At each side of a lifting bed a vertical screw hangs from this bracket and is turned by a motor-driven horizontal shaft through bevel gears; 20 brackets a year. The datum is the point where the two axes cross. The screw's ball bearing, 30 mm outside and 9 mm high, sits directly under the large gear, whose back is 26 mm below the datum. The 12 mm cross shaft runs in two bushes, 18 mm outside and 12 mm long, with 24 × 3 mm flanges facing the gears. The small gear's back is 34 mm to one side, the same side at both brackets. The bracket bolts to an upright beam face 34 mm behind the datum, with horizontal slots for M6 nuts 15 mm above and below it. Up to 950 N hangs on the screw. Fine wood dust gets everywhere.

Gears mesh well only if both axes stay true to each other, so bearing seat and bush seats belong in one solid piece. I mill it from 6061 as a U, 96 mm wide, 63 mm deep and 68 mm high.

The cheeks stand 74 mm apart: 34 mm to the gear's back plus 3 mm of bush flange, on both sides. Being symmetrical, the same piece serves left and right. Their 18 mm seats are reamed in line in one pass.

The bearing is pressed into a 29.98 mm seat in the 16 mm floor and rests on a 7 mm lip, which takes the hanging load. With 950 N in mid-span and 33 mm of metal left beside the seat, the floor sees about 12 MPa.

Four M6 screws run through the 11 mm cheeks from front to back, with 2.7 mm of metal between them and the bush seats. The beam's slots run level, so the load rests on their lips and not on friction alone.

By itself the U leaves the gears open at the front, 74 × 52 mm, and on top, 74 × 63 mm: the turning mesh can catch a finger, and dust settles on the teeth. So each cheek has an M4 thread, 8 mm deep, in the middle of its front face at shaft height, to hold a cover over both openings.

I ask the designer of the sheet guards for that cover, folded from 1.5 mm sheet: a front 73 mm wide and 60 mm high, so that the bend fits between the cheeks, and a top 94 mm wide and 62 mm deep that lies on them. On each side a tab 16 mm high takes the M4 screw, in the 20 mm between the M6 heads. The cover slides on from the front, as an arm of the machine passes 4 mm above the bracket. The finest dust still creeps in at its edges. The motor must not turn the shaft until both brackets have their covers.

The model, in CadQuery:

```python
"""Gear bracket."""

import cadquery as cq

SIDES = -1, 1
PITCH = {3: 0.5, 4: 0.7, 5: 0.8, 6: 1, 8: 1.25, 10: 1.5}  # ISO metric coarse
TAP_DRILL = {3: 2.5, 4: 3.3, 5: 4.2, 6: 5, 8: 6.8, 10: 8.5}
CLEAR = {3: 3.4, 4: 4.5, 5: 5.5, 6: 6.6, 8: 9, 10: 11}
LEAD_IN = 0.5  # chamfer at the mouth of the bearing seat and at one outer end of the bush bore
CELL = 30
HALF = CELL / 2
HEAD_X = -2 * CELL
SEAT_GRIP = 0.02
SCREW_X = -124
PINION_BACK = 34
WHEEL_BACK = 26
SCREW_BEARING = (10, 30, 9, 16.5)  # 6200: its bore is under the 11.5 core of the thread
BUSH_D = 18
BUSH_FLANGE_T = 3
BRACKET_X, BRACKET_Z, BRACKET_CHEEK, BRACKET_HOLE = (-29, HEAD_X - CELL - SCREW_X), (-42, 26), 11, 25
BRACKET_IN = PINION_BACK + BUSH_FLANGE_T
BRACKET_SCREWS = [(s * (BRACKET_IN + BRACKET_CHEEK / 2), z) for s in SIDES for z in (-HALF, HALF)]
GEAR_COVER_SCREWS, GEAR_COVER_THREAD = [(s * (BRACKET_IN + BRACKET_CHEEK / 2), 0) for s in SIDES], 8  # M4, for the sheet cover over the gears

BRACKET_HALF, BRACKET_SEAT = BRACKET_IN + BRACKET_CHEEK, SCREW_BEARING[1] - SEAT_GRIP
BRACKET_L = BRACKET_X[1] - BRACKET_X[0]


def tapped(body, plane, size, depth, points):
    """A thread of that depth; the drill goes three pitches further."""
    return (
        body.copyWorkplane(plane)
        .pushPoints(points).circle(TAP_DRILL[size] / 2).cutBlind(depth + 3 * PITCH[size])
        .copyWorkplane(plane)
        .pushPoints(points).circle(size / 2).cutBlind(depth)
    )


def make_gear_bracket():
    floor = cq.Workplane("XY", origin=(0, 0, -WHEEL_BACK))
    cheek = cq.Workplane("ZX", origin=(0, BRACKET_HALF, 0))
    back = cq.Workplane("YZ", origin=(BRACKET_X[0], 0, 0))

    bracket = (
        cq.Workplane("XY", origin=(BRACKET_X[0], 0, BRACKET_Z[0]))
        .box(BRACKET_L, 2 * BRACKET_HALF, BRACKET_Z[1] - BRACKET_Z[0], centered=(False, True, False))
        .cut(floor.box(2 * BRACKET_L, 2 * BRACKET_IN, 2 * BRACKET_L, centered=(True, True, False)))  # room for the gears
    )
    bracket = (
        bracket.copyWorkplane(floor)
        .cboreHole(BRACKET_HOLE, BRACKET_SEAT, SCREW_BEARING[2])
        .edges("%CIRCLE").edges(">Z").chamfer(LEAD_IN)
    )
    bracket = bracket.copyWorkplane(cheek).cskHole(BUSH_D, BUSH_D + 2 * LEAD_IN, 90)
    bracket = (
        bracket.copyWorkplane(back)
        .pushPoints(BRACKET_SCREWS).circle(CLEAR[6] / 2).cutBlind(BRACKET_L + 1)
    )
    return tapped(bracket, back, 4, GEAR_COVER_THREAD, GEAR_COVER_SCREWS)


result = make_gear_bracket()
```
